Five ribs hold the shape of a drone's tailplane, 250 a year in all. The tailplane has a symmetric section of 215 mm chord and 30 mm thickness, with 1 mm skins. Measured aft from its leading edge on the chord plane, a 16 mm round carbon spar lies at 40 mm, and the front face of the strip that carries the elevator's hinges at 144 mm. Inside the nose, a 1.2 mm lap backs the joint of the skins for the first 18 mm. A servo cable, 4 mm thick, runs along the tailplane at about 92 mm. Each rib passes up to 20 N between skins and spar. The tail is the part of the aircraft furthest aft, so weight counts.

Twenty newtons is little, so the rib needs just enough edge to glue the skins to. Plywood 4 mm thick gives that, weighs little and is laser-cut flat, with no tool for 250 a year.

The outline lies 1.2 mm inside the section: the skin and its glue line. Over the first 19 mm the nose steps in further to make room for the lap. The rear end is cut straight, 0.15 mm ahead of the hinge strip, and is not fastened to it.

The spar's hole is 16.3 mm, which leaves about 5 mm of wood above and below. Behind it a 56 × 12 mm window saves weight and passes the cable. The section gets thinner toward the tail, and at the window's rear end 5 mm still remains under each skin.

CAD program (CadQuery, mm):

```python
"""Tail rib, laid flat: x runs aft, with the tailplane's leading edge at x = 1572, and y up from the chord plane."""

import cadquery as cq

WALL = 1
BOND = 0.15
BLUNT = 0.5  # each skin is still this thick at the trailing edge
TAIL_LE = 1572
TAIL_TE = 1787
TAIL_T = 0.14
RIB_T = 4
LAP_DEPTH = 18
LAP_T = 1.2
TAIL_SPAR_Y = 1612
TAIL_SPAR_D = 16
FLAP_CHORD = 55
COVE = 10
HINGE_SPAR_T = 6


def steps(a, b, count):
    return [a + (b - a) * k / count for k in range(count + 1)]


def solve(f, a, b):
    low = f(a) > 0
    for _ in range(36):
        m = (a + b) / 2
        a, b = (m, b) if (f(m) > 0) == low else (a, m)
    return a


def foil_point(u, side, inset=0.0):
    """A point of the four-digit NACA section: u runs 0 to 1 from nose to tail, side is 1 above and -1 below; inset is square to the skin."""
    def spot(u):
        chord = TAIL_TE - TAIL_LE
        s = u * u
        half = 5 * TAIL_T * chord * (0.2969 * u - 0.126 * s - 0.3516 * s ** 2 + 0.2843 * s ** 3 - 0.1036 * s ** 4) + BLUNT * s
        return complex(TAIL_LE + chord * s, side * half)
    along = spot(u + 1e-4) - spot(u - 1e-4)
    p = spot(u) + along / abs(along) * -1j * side * inset
    return p.real, p.imag


def round_points(count, inset=0.0, tail=1.2):
    """A whole section, from below its trailing edge round the nose; it ends where it is as thick as tail."""
    end = solve(lambda u: foil_point(u, 1, inset)[1] - foil_point(u, -1, inset)[1] - tail, 0.6, 1)
    return [foil_point(abs(u), 1 if u >= 0 else -1, inset) for u in steps(-end, end, count)]


def nose_points(aft, gap, count=30):
    """The room between two skins, from their nose back to x = aft."""
    inset = WALL + gap
    end = solve(lambda u: foil_point(u, 1, inset)[0] - aft, 0, 1)
    return [foil_point(abs(u) * end, 1 if u >= 0 else -1, inset) for u in steps(-1, 1, count)]


def arc_outline(points):
    outline = cq.Workplane("XY").moveTo(*points[0])
    for mid, end in zip(points[1::2], points[2::2]):
        outline = outline.threePointArc(mid, end)
    return outline.close()


def window(x, w, length):
    return cq.Workplane("XY").box(w, length, RIB_T, centered=(True, True, False)).translate((x, 0, 0))


def lap_relief():
    """What a rib's nose leaves to the lap."""
    aft = TAIL_LE + LAP_DEPTH
    nose = arc_outline(nose_points(aft + 3, 2 * BOND + LAP_T)).extrude(RIB_T)
    return window(aft + 1 - 50, 100, 100).cut(nose)


def make_tail_rib():
    """Plywood rib that fits inside the skins."""
    spar_hole = cq.Workplane("XY").center(TAIL_SPAR_Y, 0).circle((TAIL_SPAR_D + 0.3) / 2).extrude(RIB_T)
    return (
        arc_outline(round_points(48, WALL + BOND + 0.05, 3))
        .extrude(RIB_T)
        .cut(spar_hole)
        .cut(window(1664, 56, 12).edges("|Z").fillet(5.5))
        .cut(lap_relief())
        .cut(window(TAIL_TE - FLAP_CHORD - COVE - HINGE_SPAR_T - BOND + 100, 200, 200))
    )


result = make_tail_rib()
```
